At the hip of a walking exoskeleton, two 42 mm wire wheels turn right beside the wearer, one on the hip axis and one 50 mm above it, and they need a cover that keeps skin and clothes out. Measured up from the hip axis, the cover rests on the flat face of a bar 48 mm wide and 8 mm high, centred at 136 mm, which has two M3 threads 26 mm apart and, between them, two fixed screw heads 5.5 mm across and 3 mm high, 10 mm apart; in the same plane lie two 7 mm screw heads at 25 mm, 11.2 mm to either side, while the wheels' axle heads stop 1 mm short of it. The only load is the hip leaning on it through a 5 mm foam pad glued to its face, in a dry room, and four are needed a year.

Everything the cover touches lies in one plane, so a flat sheet does the job with no bends. I have it laser-cut from 3 mm aluminium 5052-H32 and break its edges, since skin and clothes brush past them. That makes about 65 g, where ABS of the same thickness would be 25 g but too soft.

The sheet is 50 mm wide, which puts 4 mm beyond the wheels on each side, and its lower end is a 25 mm radius about the hip axis. It runs up to 142 mm, past the bar.

Two 3.4 mm holes take its own M3 screws. Two 6.5 mm holes let the bar's fixed heads through, and at 3 mm thick the sheet brings those heads flush. Leaning pushes it onto the two screw heads at 25 mm, and the 1 mm over the axle heads is what rules out ABS. With a modulus of 2300 MPa and a second moment of 50 × 3³ / 12 = 112.5 mm⁴, only 10 N at the hip axis would bend the free lower end there by 10 × 25² × (111 + 25) / (3 × 2300 × 112.5) = 1.1 mm. The sheet would then rub on the lower axle's head, which turns with the thigh. Aluminium has 70 000 MPa, and it takes about 280 N there to close the gap.

CAD program (CadQuery, mm):

```python
"""Hip guard. Keeps the wearer and the clothes off the hip's wheels and wires.

z is up, and the hip axis lies at z = -160; x = 0 is the middle of the sheet's thickness.
"""

import cadquery as cq

POST = 160
CLEAR = {3: 3.4, 4: 4.5, 5: 5.5}
INSIDE_R = 3.5
FORK_LEN = 130
FORK_W = 28
KEEPER_PIN = (4, 16)
KEEPER_HEAD = (7, 3)
EYE_FLAT = 13
EYE_SEAT = POST - FORK_LEN
GUARD_X = -FORK_W / 2 - KEEPER_PIN[1] - KEEPER_HEAD[1]  # where the sheet's back lies when fitted: on the two 7 mm screw heads, 1 mm off those of the axles
GUARD_T = 3  # aluminium 5052-H32; ABS this thick would bend onto the lower axle's head
GUARD_W = 50
GUARD_SCREWS = 26
GUARD_HEAD_HOLE = 6.5
STOP_BAR, STOP_BAR_SCREWS = (-GUARD_X - EYE_FLAT, 48, 8), 10
STOP_BAR_Z = -EYE_SEAT + STOP_BAR[2] / 2 + 2

top = STOP_BAR_Z + STOP_BAR[2] / 2 + 2
result = (
    cq.Workplane("YZ")
    .moveTo(-GUARD_W / 2, -POST)
    .threePointArc((0, -POST - GUARD_W / 2), (GUARD_W / 2, -POST))
    .lineTo(GUARD_W / 2, top)
    .lineTo(-GUARD_W / 2, top)
    .close()
    .extrude(GUARD_T / 2, both=True)
    .edges("|X and >Z")
    .fillet(INSIDE_R)
)
for pitch, d in ((GUARD_SCREWS, CLEAR[3]), (STOP_BAR_SCREWS, GUARD_HEAD_HOLE)):
    holes = (
        cq.Workplane("YZ")
        .pushPoints([(s * pitch / 2, STOP_BAR_Z) for s in (1, -1)])
        .circle(d / 2)
        .extrude(GUARD_T, both=True)
    )
    result = result.cut(holes)
```
